All the electrics of a boom's control box should be wired on the bench and then put in as one unit. Design the carrier, 300 a year.

The box's front opening is 318 mm wide and 388 mm high. Datum is the centre, seen from behind the box, x right and y up. Four M6 bolts stand out of the back wall at x ±143, y ±175. The washer and nut that clamp each one to the wall hold the carrier 7.2 mm off it. An inverter takes M4 screws at (-109, 152) and (-61, 8). A DIN rail takes M4 screws at (±120, -60). A circuit board stands on six M3 spacers at x 0, 50 and 100, y 50 and 120. Together they weigh about 2 kg. The box is sealed but can be damp, and there is no reach behind the carrier once it is in.

The carrier must pass the opening flat, so it is 312 x 380 mm, with 3 mm to spare at each side and 4 mm at top and bottom. Corners of 4 mm radius help it through.

With no reach behind, every thread has to belong to the plate. Pressed-in M4 clinch nuts go in 5.4 mm holes and M3 standoffs in 4.2 mm holes. A 2 mm sheet gives them metal to grip and carries 2 kg without folded edges.

The four fixing holes are 7.5 mm for M6 bolts, since the bolts' positions in the box wall vary a little. Galvanised sheet needs no paint, which keeps bare metal for earthing. The plate is laser-cut, and the seats for nuts and standoffs are drilled, because a pressed fit needs a round, clean hole.

The model, in FreeCAD:

```python
"""Mounting plate."""

import FreeCAD as App
import Part
from FreeCAD import Vector

SIDES = (-1, 1)
PLATE_T = 3
CORNER_R = 4
HANGER_BAR_X = 143
BOX_BOLT_Z = 175
CHASSIS_W, CHASSIS_H, CHASSIS_T, CLINCH_D = 312, 380, 2, 5.4
INVERTER_AT = (-85, 80)
INVERTER_HOLES = [(-24, 72), (24, -72)]
BOARD_AT = (50, 85)
BOARD_W = 110
BOARD_H = 80
STANDOFF_D = 4.2
BOARD_HOLES = [(i * (BOARD_W / 2 - 5), j * (BOARD_H / 2 - 5)) for i in (-1, 0, 1) for j in SIDES]
DIN_Z = -60
DIN_SCREW = 120


def slab(w, h, r, z0, z1):
    """A pad or pocket along z with round corners."""
    box = Part.makeBox(w, h, z1 - z0, Vector(-w / 2, -h / 2, z0))
    corners = [e for e in box.Edges if e.BoundBox.ZLength > (z1 - z0) / 2]
    return box.makeFillet(r, corners)


def pierced(shape, centres, d, z0=0, depth=PLATE_T):
    return shape.cut([Part.makeCylinder(d / 2, depth, Vector(x, y, z0)) for x, y in centres])


BOX_BOLTS = [(i * HANGER_BAR_X, j * BOX_BOLT_Z) for i in SIDES for j in SIDES]
CHASSIS_NUTS = [(INVERTER_AT[0] + x, INVERTER_AT[1] + y) for x, y in INVERTER_HOLES] + [(s * DIN_SCREW, DIN_Z) for s in SIDES]
STANDOFFS = [(BOARD_AT[0] + x, BOARD_AT[1] + y) for x, y in BOARD_HOLES]

part = slab(CHASSIS_W, CHASSIS_H, CORNER_R, 0, CHASSIS_T)
part = pierced(part, BOX_BOLTS, 7.5)
part = pierced(part, CHASSIS_NUTS, CLINCH_D)
part = pierced(part, STANDOFFS, STANDOFF_D)

result = part
Part.show(result)
```
